In a 16 mm air cylinder, a ring magnet rides in front of the piston to work a switch outside. This part carries it and passes thrust to the rod. Distances in mm run forward from the piston's front face.
- Magnet: 15 x 8 x 2, brittle, lying against the piston.
- Rubber washer: 14 x 8 x 1.5, in front of the magnet, to be squeezed by about 0.3 without its rim spreading to the bore.
- Rod: 6 diameter, ending in a shoulder at 5.5, its edge chamfered by 0.3; an M4 tail runs on into the piston, which is tightened to 1.5 N m.
- Stop bumper: 11 across, backed at 8.
- Nothing here may touch the bore; the pack can wander by almost 0.2.
- It must not disturb the magnet's field.
- Thrust 141 N.
- 15,000 a year.

It must be non-magnetic and light, so it is turned from 6061-T6 bar and anodised. A spigot 7.85 mm across and 3.2 mm long meets the piston and carries the clamping force, so the magnet never does. The magnet and washer get 3.2 mm for their 3.5 mm, which gives the 0.3 mm squeeze.

Only a land 10.5 mm across and 1 mm high presses the washer, near its bore, so the rim stays loose and clear of the cylinder. The flange is 15.6 mm across, 0.2 mm clear all round, and backs the bumper.

A socket 6.1 mm wide and 2.5 mm deep centres the rod and seats its shoulder. That seat is the hard-worked spot: 1.5 N m on M4 is about 1.9 kN, and on 8.4 mm² that is some 220 MPa, not far below the alloy's yield. The torque must be controlled.

CAD program (build123d, mm):

```python
"""Magnet holder. z runs back from its front face, under the bumper, to the piston's face at z = 8."""

from build123d import *

BORE_D = 16
MOUTH = 0.3  # chamfer on a hole's mouth, on the radius
FLOAT = 0.2  # room all round the holder in the bore
EDGE = 0.3
HOLDER_L, HOLDER_BORE_D = 8, 4.3
SOCKET_D, SOCKET_DEPTH = 6.1, 2.5
MAGNET_BORE = 8
MAGNET_T = 2
SPIGOT_PLAY = 0.15
WASHER_T = 1.5
WASHER_SQUEEZE = 0.3
LAND_D, LAND_H = 10.5, 1  # only this land of the holder squeezes the washer, so that its rim stays clear of the bore
PISTON_D = HOLDER_D = BORE_D - 2 * FLOAT
SPIGOT_D, SPIGOT_L = MAGNET_BORE - SPIGOT_PLAY, MAGNET_T + WASHER_T - WASHER_SQUEEZE
HOLDER_FLANGE_T = HOLDER_L - SPIGOT_L - LAND_H
UP = (Align.CENTER, Align.CENTER, Align.MIN)
DOWN = (Align.CENTER, Align.CENTER, Align.MAX)


def chamfered(d, size=MOUTH):
    """Feature: a 45 degree chamfer on the mouth of a hole."""
    Cone(d / 2, d / 2 + size, size, align=DOWN, mode=Mode.SUBTRACT)


def on_faces(normal, points):
    """Locations at the points, each looking out along the normal."""
    return Locations(*[Plane(point, z_dir=normal) for point in points])


with BuildPart() as holder:
    Cylinder(HOLDER_D / 2, HOLDER_FLANGE_T, align=UP)
    chamfer(holder.edges().filter_by(GeomType.CIRCLE), EDGE)
    Cylinder(LAND_D / 2, HOLDER_FLANGE_T + LAND_H, align=UP)
    chamfer(holder.edges().sort_by(Axis.Z)[-1], EDGE)
    Cylinder(SPIGOT_D / 2, HOLDER_L, align=UP)
    chamfer(holder.edges().sort_by(Axis.Z)[-1], EDGE)
    with on_faces((0, 0, -1), [(0, 0, 0)]):
        CounterBoreHole(HOLDER_BORE_D / 2, SOCKET_D / 2, SOCKET_DEPTH, HOLDER_L)
        chamfered(SOCKET_D)

result = holder.part
```
